- Upper edge of a small openwork wing on a basin model, level when fitted.
- Datum: the inner corner, on the tube axes. The outer corner is 228 mm away.
- At the inner corner a 5 x 1 mm aluminium tube falls away at 32.3° below level; at the outer corner another falls at 50.6°.
- Five upright 5 mm tubes meet it from below, at 0, 57, 114, 171 and 228 mm.
- The frame's only opening to the air is in its lowest tube. Hot air from the joints must find its way there through the bores.
- Load: up to 0.85 N m of bending at a joint, when someone shoves the wing's tip with 50 N.
- Wind, splashes; two a year.

Both end neighbours are 5 x 1 mm tube, so I continue the edge in the same section and material, 6061-T6, and weld it. The tube's section modulus is 10.7 mm³; 0.85 N m gives 80 MPa, below the 105 MPa that I count on beside a weld.

The ends are mitred at half of each bend: 16.1° and 25.3° from square. A mitre lets two equal tubes meet on one matching oval, and their bores run into each other. Air can then leave through the frame during welding. A saddle cut would close off the neighbour's bore.

Over its longer, upper side the piece measures about 230 mm. It has no holes of its own: the uprights are notched to fit round it, so its wall stays whole where they are welded on. A saw set to two angles makes it.

CAD program (FreeCAD, mm):

```python
"""Top rail; x runs outboard from the inner corner, and y points up when fitted."""

import math

import FreeCAD as App
import Part
from FreeCAD import Vector

WING_D = 5
WING_WALL = 1
ROOT_X, POST_PITCH, POSTS, TIP_BAY = 10, 57, 5, 64
BOOM_Z, TIP_Z, RAIL_Z, SHOULDER_Z, TOP_Z = 1782, 1839, 1869, 1911, 1947
POST_X = [ROOT_X + k * POST_PITCH for k in range(POSTS + 1)]
TIP_X = POST_X[-1] + TIP_BAY
RIM = ((ROOT_X, BOOM_Z), (ROOT_X, SHOULDER_Z), (POST_X[1], TOP_Z), (POST_X[-1], TOP_Z), (TIP_X, RAIL_Z), (TIP_X, TIP_Z))


def heading(a, b):
    return math.degrees(math.atan2(b[1] - a[1], b[0] - a[0]))


def spar(length, start, end):
    """One side of a wing's rim, along x from corner to corner, mitred at both."""
    base = Vector(-WING_D, 0, 0)
    along = Vector(1, 0, 0)
    outer = Part.makeCylinder(WING_D / 2, length + 2 * WING_D, base, along)
    inner = Part.makeCylinder(WING_D / 2 - WING_WALL, length + 2 * WING_D, base, along)

    # The sloping ends of this block are the mitres
    start_run = WING_D * math.tan(math.radians(start))
    end_run = WING_D * math.tan(math.radians(end))
    outline = Part.makePolygon([
        Vector(start_run, -WING_D, -WING_D),
        Vector(length - end_run, -WING_D, -WING_D),
        Vector(length + end_run, WING_D, -WING_D),
        Vector(-start_run, WING_D, -WING_D),
        Vector(start_run, -WING_D, -WING_D),
    ])
    block = Part.Face(outline).extrude(Vector(0, 0, 2 * WING_D))
    return outer.cut(inner).common(block)


SIDES_OF_RIM = list(zip(RIM, RIM[1:] + RIM[:1]))
HEADINGS = [heading(a, b) for a, b in SIDES_OF_RIM]
MITRES = [(HEADINGS[k - 1] - HEADINGS[k]) % 360 / 2 for k in range(len(RIM))]
TOP_RAIL = 2  # its place among the sides of the rim

result = spar(math.dist(*SIDES_OF_RIM[TOP_RAIL]), MITRES[TOP_RAIL], MITRES[TOP_RAIL + 1])
Part.show(result)
```
